Hosed water must be kept out of the power connection on top of a servo motor, at up to 100 °C. Seen from above, with the plug's centre as datum, x right and y rearward, the plug is 28 x 22 mm with 2 mm corners. Two steel spacers, 3.2 mm thick at (±11, -2.5), hold its flat underside 0.8 mm above the motor's flat top. The motor has a socket window of 25.5 x 6.5 mm centred at (0, 6.7). A joint between two parts of the motor's housing crosses the top at y = 2.5, and the seal must close behind it. Four round noses of 4.4 mm, with 0.4 mm radii at their roots, go down into it at y = 6.7 and x = -8.5, -3.1, 2.3 and 8.5. The seal must stay on the plug when it is pulled off. 50,000 are needed a year.

The spacers fix the gap at 0.8 mm, so the seal's own height sets its squeeze. A flat sheet squeezed over the whole plug would need far more force than two small screws should give. I use a sheet of 0.6 mm, which lies loose in the gap, and add a bead 0.45 mm high and 0.7 mm wide round the socket's window. Only along the bead is the rubber squeezed, from 1.05 mm to 0.8 mm, by 0.25 / 1.05 = 24%. Its front edge, at y = 2.8, stays 0.3 mm behind the joint in the motor's top.

Rubber keeps its volume, so a squeezed bead must spread sideways, and the thin sheet leaves it 0.2 mm of free height to do so. A sheet of 0.8 mm with a bead of 0.25 mm would give the same squeeze, but would leave the bead no room. Moulded 0.1 mm too thick, that sheet would itself be squeezed over the whole plug, by 0.1 / 0.9 = 11%, which is just what the two screws should not have to do. At 0.6 mm, the same error still leaves 0.1 mm free.

The bead needs a shape that die-cut sheet cannot give, so the part is transfer-moulded in NBR. Mould parting and gate lie away from the bead.

To stay on the plug, the holes are 0.3 mm smaller than what passes through them: 4.1 mm for the noses and 2.9 mm for the spacers. The nose holes have a 0.3 mm bevel on the plug's side to make room for the root radii. The outline stands 0.2 mm inside the plug's edge.

CAD program (FreeCAD, mm):

```python
"""Power gasket. Its holes are bevelled to clear the round roots of the noses."""

import FreeCAD as App
import Part
from FreeCAD import Vector

LEAD_IN = 0.3
GASKET_T, BEAD_W, BEAD_H = 0.6, 0.7, 0.45  # in the spacers' gap of 0.8 the bead is squeezed 24%, and has 0.2 beside it to spread
GASKET_INSET, GASKET_GRIP = 0.2, 0.15  # a gasket is stretched over its plug's noses and spacers, and stays on them
SPACER_D = 3.2
POWER_PLUG = (28, 22, 14.7)
POWER_PLUG_R = 2
POWER_SCREWS = [(-11, -2.5), (11, -2.5)]
POWER_SOCKET_TOP = (25.4, 6.4)
POWER_SOCKET_Y = 6.7
SOCKET_R = 1.5
POWER_WAYS = [(-8.5, 0), (-3.1, 0), (2.3, 0), (8.5, 0)]  # U, V, W, earth
POWER_PIN = (2, 2.4, 2.8)
NOSE_WALL = 0.8


def level(shape, z):
    """The edges of a shape that lie flat at height z."""
    return [e for e in shape.Edges if abs(e.BoundBox.ZMin - z) + abs(e.BoundBox.ZMax - z) < 1e-3]


def rounded_box(length, width, height, radius, y=0, z=0):
    """A box with round upright edges, centred on x = 0 and the given y, standing on z."""
    box = Part.makeBox(length, width, height, Vector(-length / 2, y - width / 2, z))
    return box.makeFillet(radius, [e for e in box.Edges if e.BoundBox.ZLength > height / 2])


def power_noses(height, y, grow=0):
    """A round nose for each power contact, so that a wall stands between all of them."""
    radius = POWER_PIN[2] / 2 + NOSE_WALL + grow
    return [Part.makeCylinder(radius, height, Vector(wx, y + wy, 0)) for wx, wy in POWER_WAYS]


def plug_gasket(plug, corner, screws, noses, top, socket_y):
    """Sits on the underside of a plug, which squeezes its bead round the socket."""
    sheet = rounded_box(plug[0] - 2 * GASKET_INSET, plug[1] - 2 * GASKET_INSET, GASKET_T, corner)
    holes = [Part.makeCylinder(SPACER_D / 2 - GASKET_GRIP, GASKET_T, Vector(x, y, 0)) for x, y in screws]
    holes += noses(GASKET_T, socket_y, -GASKET_GRIP)
    for hole in holes:
        sheet = sheet.cut(hole)
    bead = rounded_box(top[0] + 2 * BEAD_W, top[1] + 2 * BEAD_W, BEAD_H, SOCKET_R + BEAD_W, socket_y, GASKET_T)
    bead = bead.cut(rounded_box(top[0], top[1], BEAD_H, SOCKET_R, socket_y, GASKET_T))
    return sheet.fuse(bead).removeSplitter()


gasket = plug_gasket(POWER_PLUG, POWER_PLUG_R, POWER_SCREWS, power_noses, POWER_SOCKET_TOP, POWER_SOCKET_Y)
rims = [e for e in level(gasket, GASKET_T)
        if isinstance(e.Curve, Part.Circle) and e.isClosed() and e.Curve.Center.y > 0]
gasket = gasket.makeChamfer(LEAD_IN, rims)

result = gasket
Part.show(result)
```
